A mandolin's headstock has an opening through which a repairer adjusts the neck. It needs a lid that comes off with the strings on. Yearly need: 1,000.

Take the middle of the nut's rear edge as the datum, on the headstock's flat wooden face. The opening is 8.4 mm wide and runs 50 mm up from the datum. The head is 28.7 mm wide there and flares outwards. String bushings, 11 mm across, sit 17 mm either side of the centre line at 55 mm.

The strings fan out above. On each side, three of them run from 2.7, 4.9 and 9.6 mm off centre at the nut to 5.8, 8.5 and 11.8 mm at 60 mm. They are up to 1 mm thick, and their undersides are 2.7 mm or more above the face. Nothing may touch them. The lid carries no load but sees sweat and the odd knock.

The lid must hide a slot and be removable between strings, so the places of its screws come first. At 9 mm from the nut the second and third strings counted from the middle run about 5.4 and 9.9 mm off centre. Screws at ±7.6 mm sit midway, and their 3.2 mm heads clear both. The third screw is on the centre line at 55 mm, 5 mm past the opening, where the two middle strings are about 11 mm apart.

The plate is 1.5 mm black ABS. With 1.1 mm screw heads it stands 2.6 mm high, under the strings. ABS shrugs off sweat and needs no finish, and a flat outline can be routed from sheet without a mould. It is not for the laser, which melts the edges of ABS and drives off toxic fumes, hydrogen cyanide among them.

The foot is 26 mm wide to take the two lower screws. The sides then sweep in to 13.8 mm, which still laps the slot by 2.7 mm a side and stays 4.6 mm clear of the bushings. The holes are 1.9 mm for 1.6 mm wood screws.

The part in CadQuery (millimetres):

```python
"""Cover."""

import math

import cadquery as cq

COVER_LEGS, COVER_T, COVER_SCREWS = [11, (2, 90), 10, (8, 40), (18, -40), 24], 1.5, [(-7.6, 9), (7.6, 9), (0, 55)]  # each screw comes out between two strings
COVER_SCREW = (1.6, 8, 3.2, 1.1)
PLAY = 0.3

foot, (corner, _), side, (shoulder, turn), (neck, _), stem = COVER_LEGS
turn = math.radians(turn)

half_width = foot + corner
side_top = corner + side
bend_x = half_width - shoulder * (1 - math.cos(turn))
bend_y = side_top + shoulder * math.sin(turn)
stem_x = bend_x - neck * (1 - math.cos(turn))
stem_y = bend_y + neck * math.sin(turn)
tip_y = stem_y + stem

cover = (
    cq.Workplane("XY")
    .moveTo(-foot, 0)
    .lineTo(foot, 0)
    .tangentArcPoint((half_width, corner), relative=False)
    .lineTo(half_width, side_top)
    .tangentArcPoint((bend_x, bend_y), relative=False)
    .tangentArcPoint((stem_x, stem_y), relative=False)
    .lineTo(stem_x, tip_y)
    .threePointArc((0, tip_y + stem_x), (-stem_x, tip_y))
    .lineTo(-stem_x, stem_y)
    .tangentArcPoint((-bend_x, bend_y), relative=False)
    .tangentArcPoint((-half_width, side_top), relative=False)
    .lineTo(-half_width, corner)
    .tangentArcPoint((-foot, 0), relative=False)
    .close()
    .extrude(COVER_T)
    .faces(">Z")
    .workplane(origin=(0, 0, 0))
    .pushPoints(COVER_SCREWS)
    .hole(COVER_SCREW[0] + PLAY)
)

result = cover
```
